A floppy drive emulator's open tray needs a lid that also clamps its boards. In mm: x from centre, y back from the front face, z up from the underside.

- Tray: rim z 23.4, 100.8 wide, from y 2.8 to 124. Inner faces x ±48.4 and y 122; rear wall open across x ±37.9. Top limit z 25.4.
- Main board: top z 9.4, 1.6 thick, on bosses. Pan-head screws 3×10, heads 5.3 across, at x ±25, y 20.5 and 92; they need 6 in the bosses.
- Display board: top edge z 23, y 5.7 to 7.3, x −47 to −12. It must bear 100 N rearward at x −32.3, z 16.3; rear free at x −44.6 and −14.4.
- Lamps: x 17.2 and 24.9, z 21, backs at y 4.4, leads 2.54 apart; 50 N rearward.
- Plugs and jumpers: reachable from above across x ±35, behind y 104.5.
- Label: 39×24.5×0.1, sunk below the surface.
- A hand may press on top with 100 N.
- Yearly need: 20,000.

Everything this lid does points downward from a flat plate, so a straight-pull ABS moulding suits it, 2 mm thick with drafted ribs and no undercuts.

Four wells reach the main board. Their 2.4 mm floors plus the 1.6 mm board leave 6 mm of each screw in its boss. Gussets brace the wells fore and aft. Lips 1.2 mm thick fit inside the tray's walls with 0.2 mm of play.

Two forks pinch the display board's top edge. Each rear finger is 18 mm deep at the root, so the more heavily loaded one, with 59 N at 7.1 mm, sees 419 / 64.8 = 6.5 MPa. A rib behind each lamp passes between its leads.

A 71 × 20 mm notch opens the rear to plugs and jumpers, and walls on both sides close off the tray's corners. The label's recess is 0.4 mm deep; a 0.6 mm backing inside keeps 2.2 mm of plate behind it.

CAD program (CadQuery, mm):

```python
"""Cover. Lies on its outer face, with the inside up."""

from math import radians, tan
import cadquery as cq

HEIGHT = 25.4
DEPTH = 124
BODY_W = 100.8
BEZEL_T = 2.8
EDGE_R = 0.3
PLAY = 0.2
WALL, RIB, CORNER_R, ROOT_R = 2, 1.2, 1, 0.5
DRAFT, RIB_DRAFT = 1, 0.5
RIM_Z = HEIGHT - WALL
NOTCH_W, NOTCH_D = 71, 20
LIP_L, LIP_RETURN, LIP_H = 108, 8, 2
RECESS, RECESS_D, LABEL_Y = (40, 25), 0.4, 61.5
BACKING, BACKING_T = (46, 31), 0.6
SCREW_X, SCREW_YS, WELL_D = 25, (20.5, 92), 6
SCREWS = [(x, y) for y in SCREW_YS for x in (-SCREW_X, SCREW_X)]
POST_D = 9
WELL_FLOOR = 2.4
CLEAR_D = 3.5
GUSSET_L = 18
GUSSET_H = 6
BOARD_T = 1.6
BOARD_Z = 7.8
BOARD_TOP = BOARD_Z + BOARD_T
PINCH = 0.04  # of a rib on the display board
BUTTON_X = 17.2
BUTTON_PITCH = 7.7
BUTTON_XS = (BUTTON_X, BUTTON_X + BUTTON_PITCH)
LED_OUT = 0.9
LED_L = 5.3
BACKSTOP_L = 6
BACKSTOP_H = 5
DISPLAY_X = -32.3
DISPLAY_OUT = 0.3
DISPLAY_T = 6
PANEL_W, PANEL_H, PANEL_SHIFT = 35, 21, 2.8
PANEL_X, PANEL_Y = DISPLAY_X + PANEL_SHIFT, DISPLAY_T - DISPLAY_OUT
PANEL_BACK = PANEL_Y + BOARD_T
STOP_XS = [PANEL_X + side * (PANEL_W / 2 - 2 * RIB) for side in (-1, 1)]
PRONG_L, PRONG_H, PRONG_LEAD = 2.5, 3.5, 1.2
FINGER_L, FINGER_H, FINGER_TIP, FINGER_LEAD = 18, 13, 6, 3


def drafted_pins(diameter, length):
    """Round bosses or cores at the screws, that stand on z = 0 and narrow upward."""
    return cq.Workplane("XY").pushPoints(SCREWS).circle(diameter / 2).extrude(length, taper=RIB_DRAFT)


def rib(*corners):
    """A drafted rib that stands on z = 0, from its outline in y and z."""
    top = RIB / 2 - HEIGHT * tan(radians(RIB_DRAFT))
    section = (
        cq.Workplane("XZ")
        .polyline([(-RIB / 2, 0), (RIB / 2, 0), (top, HEIGHT), (-top, HEIGHT)])
        .close()
        .extrude(DEPTH, both=True)
    )
    return cq.Workplane("YZ").polyline(corners).close().extrude(RIB, both=True).intersect(section)


body_l = DEPTH - BEZEL_T - PLAY
cover = (
    cq.Workplane("XY", origin=(0, DEPTH - body_l / 2, 0))
    .rect(BODY_W, body_l)
    .extrude(WALL)
    .cut(cq.Workplane("XY", origin=(0, DEPTH, 0)).rect(NOTCH_W, 2 * NOTCH_D).extrude(WALL))
    .faces("<Z")
    .edges()
    .fillet(EDGE_R)
)
cover = cover.cut(
    cq.Workplane("XY", origin=(0, LABEL_Y, 0)).rect(*RECESS).extrude(RECESS_D)
)
inside = cq.Plane.XY(origin=(0, 0, WALL))

# Walls of the notch
cover = cover.union(
    cq.Workplane("XY", origin=(0, DEPTH - NOTCH_D / 2, WALL))
    .rarray(NOTCH_W + WALL, 1, 2, 1)
    .rect(WALL, NOTCH_D)
    .extrude(RIM_Z - WALL - PLAY, taper=RIB_DRAFT)
)

# Lips inside the tray's side and rear walls
lip_x = BODY_W / 2 - WALL - PLAY
lip_y = DEPTH - WALL - PLAY
outer_r = RIB + CORNER_R
lip = (
    cq.Workplane(inside)
    .moveTo(lip_x - RIB, lip_y - LIP_L)
    .lineTo(lip_x, lip_y - LIP_L)
    .lineTo(lip_x, lip_y - outer_r)
    .tangentArcPoint((-outer_r, outer_r))
    .lineTo(lip_x - LIP_RETURN, lip_y)
    .lineTo(lip_x - LIP_RETURN, lip_y - RIB)
    .lineTo(lip_x - outer_r, lip_y - RIB)
    .tangentArcPoint((CORNER_R, -CORNER_R))
    .close()
    .extrude(LIP_H, taper=DRAFT)
)
cover = cover.union(lip).union(lip.mirror("YZ"))

# Roots of the notch walls' outer sides and of the lips' inner sides
cover = (
    cover.edges("|Y")
    .filter(
        lambda e: abs(e.Center().z - WALL) < 0.01
        and NOTCH_W / 2 + WALL / 2 < abs(e.Center().x) < lip_x - RIB / 2
        and e.Length() > LIP_RETURN
    )
    .fillet(ROOT_R)
)

# Forks pinch the display board, and their fingers take a push on it
heel = FINGER_H - FINGER_LEAD
finger = rib(
    (0, 0),
    (FINGER_L, 0),
    (FINGER_TIP, FINGER_H),
    (FINGER_LEAD, FINGER_H),
    (heel * tan(radians(RIB_DRAFT)), heel),
)
bite = PINCH + (RIM_Z - WALL - PANEL_H) * PRONG_LEAD / PRONG_H
prong = rib((0, 0), (-PRONG_LEAD, PRONG_H), (PLAY - PRONG_L, PRONG_H), (-PRONG_L, 0))
for x in STOP_XS:
    cover = cover.union(finger.translate((-x, PANEL_BACK - PINCH, WALL)))
    cover = cover.union(prong.translate((-x, PANEL_Y + bite, WALL)))

# Backstops take a push on a lamp, between its leads
backstop_y = LED_L - LED_OUT + PLAY + BACKSTOP_L / 2
cover = cover.union(
    cq.Workplane(inside)
    .pushPoints([(-x, backstop_y) for x in BUTTON_XS])
    .rect(RIB, BACKSTOP_L)
    .extrude(BACKSTOP_H, taper=RIB_DRAFT)
    .faces(">Z")
    .edges("<Y")
    .chamfer(RIB)
)

# Backing that makes up the wall behind the recess
cover = cover.union(
    cq.Workplane("XY", origin=(0, LABEL_Y, WALL)).rect(*BACKING).extrude(BACKING_T)
)

# Gussets, fore and aft of each well
cover = cover.union(
    cq.Workplane(inside)
    .pushPoints(SCREWS)
    .rect(RIB, GUSSET_L)
    .extrude(GUSSET_H, taper=RIB_DRAFT)
)

# Screw wells
post_h = HEIGHT - BOARD_TOP
cover = (
    cover.union(drafted_pins(POST_D, post_h))
    .edges("%CIRCLE")
    .filter(lambda e: abs(e.Center().z - WALL) < 0.01 and e.radius() > WELL_D / 2)
    .fillet(ROOT_R)
)
cover = cover.cut(drafted_pins(WELL_D, post_h - WELL_FLOOR))
cover = cover.cut(
    cq.Workplane("XY").pushPoints(SCREWS).circle(CLEAR_D / 2).extrude(HEIGHT)
)

result = cover
```
